- Keeps bare 230 V busbars and loose leads from touching the metal housing of a power strip. Datum: the housing's inside floor, on its centreline.
- The housing is 425 mm long between its end plates. Two screw ribs run along it, 28.1 mm apart, centred 17.7 mm above the floor.
- The backs of the outlets, 32.4 mm wide, lie 20.9 mm above the floor.
- The outermost bar reaches 10.6 mm from the centreline, and the bars' lowest edges are 10 mm above the floor.
- At one end an earth terminal must clamp on bare floor: screw 6 mm from the end, washers 6 mm across, and a crimp barrel 4 mm wide reaching 17 mm from the end.
- It goes in from the end, before the outlets.
- 45 °C air, plus a little heat from the bars.
- 30,000 a year.

Nothing loads this piece, so a film is enough: flame-retardant polycarbonate, 0.4 mm thick, die cut and folded up hot along both sides. The folds have a 2 mm inside radius.

I let the housing hold it without glue or clips. At 27.8 mm wide it lies between the screw ribs with 0.15 mm on each side. Its walls are 20.5 mm high and end 0.4 mm below the outlets, which keep it down. At 423.7 mm long it has 0.65 mm at each end.

The walls pass the full height of the bars and screen them from the ribs, with 2.9 mm between the nearest bar and the film.

A notch 22 mm long and 12 mm wide, with 2 mm corners, clears the earth screw, washers and crimp barrel, so the joint clamps metal to metal.

CAD program (FreeCAD, mm):

```python
"""Liner. Insulating film round the busbars, notched at the earth screw."""

import FreeCAD as App
import Part
from FreeCAD import Vector

LENGTH = 425
LINER_L, LINER_W, LINER_H, LINER_T, LINER_R, LINER_NOTCH = LENGTH - 1.3, 27.8, 20.5, 0.4, 2, (22, 12)


def rounded_block(width, z, radius):
    """Block along X standing on height z, its two long bottom edges rounded."""
    block = Part.makeBox(LINER_L, width, LINER_H, Vector(-LINER_L / 2, -width / 2, z))
    edges = [e for e in block.Edges if e.BoundBox.XLength > 1 and e.BoundBox.ZMax < z + 0.01]
    return block.makeFillet(radius, edges)


outside = rounded_block(LINER_W, 0, LINER_R + LINER_T)
inside = rounded_block(LINER_W - 2 * LINER_T, LINER_T, LINER_R)

notch = Part.makeBox(
    2 * LINER_NOTCH[0],
    LINER_NOTCH[1],
    LINER_T,
    Vector(-LINER_L / 2 - LINER_NOTCH[0], -LINER_NOTCH[1] / 2, 0),
)
notch = notch.makeFillet(LINER_R, [e for e in notch.Edges if e.BoundBox.ZLength > LINER_T / 2])

liner = outside.cut(inside).cut(notch)

result = liner
Part.show(result)
```
